A sliding cross pin locks each folding arm of a hexacopter. Positions are from its axis when locked.

- It passes through 4.7 mm high slots in two cheeks, 30 mm over their outer faces, and is fitted endways through them. The slots' level roofs lie 2.25 mm above the axis.
- The arm's two ears, 11 mm apart inside, offer ledges 2.25 mm below the axis that rise 6 degrees outward. The pin must wedge there without play.
- It slides 7 mm inward on an M2.5 screw that crosses its middle. At full draw it meets a wall with a 6.2 mm wide notch.
- A 4.5 mm spring pushes it outward with 6.5 to 13.5 N. Released, it snaps against the screw's head.
- A knob with an M3 thread goes on each end, clear of the cheeks.
- The ledges press with 1,280 N.
- 1,800 a year, outdoors.

Two flats along a 5 mm pin do the locking. The upper lies against the slots' roofs, and the lower, tilted 6 degrees, against the ledges, so the spring takes up the play until the pin meets the screw's head.

The weak place is the screw's 2.7 mm cross hole, which leaves only 0.9 mm of steel above and, under the tilted flat, 1.0 mm on the inner side down to 0.6 mm on the outer. Each snap puts about 10 N x 7 mm = 70 mJ into the pin and bends it there. A 7 mm swell, 5.6 mm long, makes those strips 5 to 6 mm deep along the blow, where a plain pin would have 2 to 4. The swell is milled flat above and below, so it still passes the slots, and it enters the wall's notch at full draw. A flat on its inner side seats the spring.

I turn it from 42CrMo4 at 30 HRC, then mill, drill and grind the flats. Bare, it would rust outdoors and stick in its slots, so it is brass-plated last, and kept oiled because the flats wear through the plating. The body is 30.4 mm long, which keeps the knobs 0.2 mm off the cheeks. Each end has an M3 stud with a relief at its root.

The model, in FreeCAD:

```python
"""Latch pin. Lies along z; x points outward and y up."""

import FreeCAD as App
import Part
from FreeCAD import Vector

LEAD_IN = 0.3
M3 = 3
M25_CLEAR = 2.7
FORK_W = 30
LATCH_D = 5
LATCH_FLAT, WEDGE = 2.25, 6  # from the axis to each flat, and the angle between them, which locks itself
SWELL_D, SWELL_L = 7, 5.6  # carries the cross hole and takes the blow when the pin snaps onto the screw's head; enters the wall's notch
SWELL_FLAT = 2.36  # from the axis down to the swell's own flat; the upper locking flat runs on across the swell, which is thus 4.61 high and passes the slots
SPRING_SINK = 0.5
KNOB_PLAY, LATCH_STUD_L = 0.2, 5.5
RELIEF_D, RELIEF_W = 2.3, 1.5  # at the root of an M3 stud
LATCH_L = FORK_W + 2 * KNOB_PLAY

# radius and height along one half of the pin, from the swell to the stud's tip
tip = LATCH_L / 2 + LATCH_STUD_L
half = [
    (SWELL_D / 2, SWELL_L / 2 - (SWELL_D - LATCH_D) / 2),
    (LATCH_D / 2, SWELL_L / 2),
    (LATCH_D / 2, LATCH_L / 2),
    (RELIEF_D / 2, LATCH_L / 2),
    (RELIEF_D / 2, LATCH_L / 2 + RELIEF_W),
    (M3 / 2, LATCH_L / 2 + RELIEF_W),
    (M3 / 2, tip - LEAD_IN),
    (M3 / 2 - LEAD_IN, tip),
    (0, tip),
]
points = [Vector(0, r, z) for r, z in half] + [Vector(0, r, -z) for r, z in reversed(half)]
profile = Part.Face(Part.makePolygon(points + points[:1]))
pin = profile.revolve(Vector(0, 0, 0), Vector(0, 0, 1), 360)

# the swell's inner and lower flats; the rest of the pin lies within them once its locking flats are cut
pin = pin.common(Part.makeBox(SWELL_D, 2 * SWELL_FLAT, 2 * LATCH_L,
                              Vector(SPRING_SINK - SWELL_D / 2, -SWELL_FLAT, -LATCH_L)))

upper = Part.makeBox(SWELL_D, SWELL_D, LATCH_L, Vector(-SWELL_D / 2, LATCH_FLAT, -LATCH_L / 2))
lower = upper.rotated(Vector(0, 0, 0), Vector(0, 0, 1), 180 + WEDGE)
pin = pin.cut(upper).cut(lower)

hole = Part.makeCylinder(M25_CLEAR / 2, 2 * SWELL_D, Vector(-SWELL_D, 0, 0), Vector(1, 0, 0))
pin = pin.cut(hole).removeSplitter()

result = pin
Part.show(result)
```
